This part closes the rear of a robot joint's housing and holds the rotor's rear bearing. Call the housing's rear face z = 0, with +z into the housing, which is 88 mm across with a 69 mm bore. The bearing, 37 mm across, lies at z = 1.5 to 8.5; a shim of 0.1 to 0.65 mm behind its outer ring sets the end play. A brake with a 43 mm bore surrounds the bearing, and a 43 mm encoder cup spins from z = 0 to −5.5. Twelve M4 screws on a 77 mm circle pull through this part and the housing into the gear, with about 4.5 kN each. Motor leads leave by a 9 mm slot in the housing, midway between two screws. A 64 mm circuit board, 8 mm behind z = 0, is held on a 56 mm circle by three evenly spaced M2.5 screws, one of them 17° anticlockwise of the slot as seen from behind, and sheds its heat here. We need 20 a year.

The bearing must run true to the housing, so this is a turned piece in 6061-T6, with pilot and bearing seat cut in one chucking. The pilot is 1.5 mm high and fits the 69 mm bore. A hub 42 mm across stands inside the brake and holds the bearing, with a shim seat 0.28 mm behind it for a nominal 0.25 mm shim.

The rim is 5 mm thick, enough to sink the twelve M4 heads flush. A 44 mm recess in the back leaves the encoder cup 0.5 mm all round. Outside that recess the back stays flat, to take the board's heat, and has three M2.5 threads. A 9 mm notch, open to the rim, lets the leads pass without threading them.

The weak spot is between brake and recess, where only a 1 mm web joins hub and rim. It carries the rotor's bearing load, not the screws' pull. The part is anodised, with its fits masked.

CAD program (CadQuery, mm):

```python
"""Large cap. z runs into the housing, whose rear face, the brief's z = 0, lies at z = -59.5 here."""

import cadquery as cq

CLEARANCE = {4: 4.5}  # ISO 273 medium
SUNK_HEAD = 2.24  # ISO 10642: head over thread diameter
LEAD = 0.5  # lead-in chamfer

# Large cartridge
SPLINE_H = 10
STATOR_R = 34.5
STATOR_H = 24
BACK_R = 44
TIE_R = 38.5
TIE_M = 4
TIES = 12
BALL_R = 18.5
BALL_H = 7

SPLINE_TOP = -6
CAP_H = 6.5
CAP_PILOT = 1.5
CAP_RECESS_R = 22
SHIM_T = 0.25
END_PLAY = 0.03
LEAD_AT = -37.5
LEAD_WAY = 9
BOARD_BOLT_R = 28
BOARD_BOLT_START = 17
BOARD_M = 2.5

# Heights of the rear faces of circular spline, web, stator, brake, housing and cap
spline = SPLINE_TOP - SPLINE_H
web = spline - 1 - BALL_H
stator = web - 1 - STATOR_H
brake = stator - 2 - BALL_H
back = brake - CAP_PILOT
cap = brake - CAP_H

shim_seat = brake - END_PLAY - SHIM_T
collar_top = stator - 2.2
pilot_r = STATOR_R - 0.02
ball = BALL_R - 0.005

# The (radius, z) outline of the cap
cap_profile = [
    (CAP_RECESS_R, cap + LEAD),
    (CAP_RECESS_R + LEAD, cap),
    (BACK_R - LEAD, cap),
    (BACK_R, cap + LEAD),
    (BACK_R, back),
    (pilot_r, back),
    (pilot_r, brake - 0.3),
    (pilot_r - 0.3, brake),
    (ball + 2.5, brake),
    (ball + 2.5, collar_top - 0.3),
    (ball + 2.2, collar_top),
    (ball + LEAD, collar_top),
    (ball, collar_top - LEAD),
    (ball, shim_seat),
    (ball - 1.5, shim_seat),
    (ball - 1.5, brake - 1),
    (CAP_RECESS_R, brake - 1),
]

# The lead way: a slot that runs outward, midway between two ties
lead_way = (
    cq.Workplane("XY", origin=(0, 0, cap))
    .transformed(rotate=(0, 0, LEAD_AT))
    .center(STATOR_R + 0.5 + 15, 0)
    .slot2D(30, LEAD_WAY)
    .extrude(CAP_H)
)

# Seen from the rear, angles run the other way
rear = cq.Workplane(cq.Plane(origin=(0, 0, cap), xDir=(1, 0, 0), normal=(0, 0, -1)))

result = (
    cq.Workplane("XZ")
    .polyline(cap_profile)
    .close()
    .revolve(360, (0, 0, 0), (0, 1, 0))
    .cut(lead_way)
    # Countersunk clearance holes for the ties
    .copyWorkplane(rear)
    .polarArray(TIE_R, -(LEAD_AT + 180 / TIES), 360, TIES)
    .cskHole(CLEARANCE[TIE_M], SUNK_HEAD * TIE_M, 90)
    # Threads for the board, at their major diameter
    .copyWorkplane(rear)
    .polarArray(BOARD_BOLT_R, -(LEAD_AT - BOARD_BOLT_START), 360, 3)
    .hole(BOARD_M)
)
```
